We need the wheel of a worm drive that turns a climbing robot's main joint. The worm is hardened and polished steel, single-start, right-handed, module 1, pitch diameter 12 mm. Its axis crosses the wheel's at right angles, 18.9 mm away. The ratio is 25:1.

The wheel sits on a steel shaft with a hexagon 7.97 mm across flats, inside a slot 8.4 mm high, and is slid in from the side before the shaft goes through. Retaining compound fixes it on the hexagon. It passes on 13.7 N m in normal work and 19.5 at peak, slowly and in both directions. The drive must hold its load without power, and play should be small. It runs greased but open, in some wood dust. Make 4 a year.

Twenty-five teeth of module 1 have a 25 mm pitch circle. With the 12 mm worm that needs 18.5 mm between axes, and there are 18.9. The extra 0.4 mm goes into a profile shift, which thickens the tooth roots; the tips come to 27.8 mm.

13.7 N m at 12.5 mm radius is 1.1 kN on the teeth. Phosphor bronze runs well on hard steel and makes the wheel the part that wears. Where one tooth carries alone, the load sits about 1 mm above a root 2 mm thick and 8 mm wide: that bends it with about 200 MPa, and 290 at the peak's 1.6 kN. Cast phosphor bronze yields at about 150 MPa, so the wheel is cut from hard-drawn bar with a yield of at least 350. Until the flanks have bedded, a tooth may carry alone at its tip, with twice the stress, so the wheel is run in under a light load. A width of 8 mm uses the slot and leaves 0.4 mm in all.

It is hobbed as a helical gear at the worm's lead angle of 4.8°, without a throat, and beds in on the worm. Each tooth is only 0.04 mm thin, for small play. The hexagon is broached to 8 mm; its corners leave about 7 mm of metal under the teeth. Its 0.03 mm of room on the shaft would let the wheel rock by about 0.75° in all, four times the play at the teeth, so the retaining compound must fill it.

The model, in build123d:

```python
"""Slewing wheel."""

from math import acos, atan, cos, degrees, pi, radians, sin, tan
from build123d import *

WHEEL_TEETH, WHEEL_SHIFT = 25, 0.4  # the worm wheels' profile shift, in modules, thickens their teeth at the root
TURN_BACKLASH = 0.04
TURN_MODULE, TURN_WORM, TURN_WHEEL_W = 1, 12, 8
PINION_HEX = 8


def gear_face(module, teeth, backlash, tip=None, shift=0):
    """Involute teeth of 20 degrees, one of them centred on +x."""
    pitch = module * teeth / 2
    base, root, top = pitch * cos(radians(20)), pitch + (shift - 1.25) * module, tip / 2 if tip else pitch + (shift + 1) * module
    involute = lambda r: tan(acos(min(base / r, 1))) - acos(min(base / r, 1))
    thickness = module * (pi / 2 + 2 * shift * tan(radians(20))) - backlash
    half = lambda r: thickness / (2 * pitch) + involute(pitch) - involute(r)
    at = lambda r, a: Vector(r * cos(a), r * sin(a))
    radii = [root + (top - root) * k / 4 for k in range(5)]
    rim = []
    for k in range(teeth):
        a, step = 2 * pi * k / teeth, 2 * pi / teeth
        rim.append(Edge.make_spline([at(r, a - half(r)) for r in radii]))
        rim.append(Edge.make_three_point_arc(at(top, a - half(top)), at(top, a), at(top, a + half(top))))
        rim.append(Edge.make_spline([at(r, a + half(r)) for r in reversed(radii)]))
        rim.append(Edge.make_three_point_arc(at(root, a + half(root)), at(root, a + step / 2), at(root, a + step - half(root))))
    return Face(Wire(rim))


def lead_angle(module, worm):
    return degrees(atan(module / worm))


def wheel_rim(module, worm, width, backlash):
    """A worm wheel's right-handed teeth from z = 0; a tooth is centred on +x at half the width."""
    # Hobbed as a helical gear, without a throat; it is run in on its hardened worm until the flanks have bedded
    twist = degrees(width * tan(radians(lead_angle(module, worm))) / (module * WHEEL_TEETH / 2))
    teeth = gear_face(module, WHEEL_TEETH, backlash, shift=WHEEL_SHIFT)
    return Solid.extrude_linear_with_rotation(teeth.rotate(Axis.Z, -twist / 2), (0, 0, 0), (0, 0, width), twist)


with BuildPart() as wheel:
    add(wheel_rim(TURN_MODULE, TURN_WORM, TURN_WHEEL_W, TURN_BACKLASH))
    with BuildSketch():
        RegularPolygon(PINION_HEX / 2, 6, major_radius=False)
    extrude(amount=TURN_WHEEL_W, mode=Mode.SUBTRACT)

result = wheel.part
```
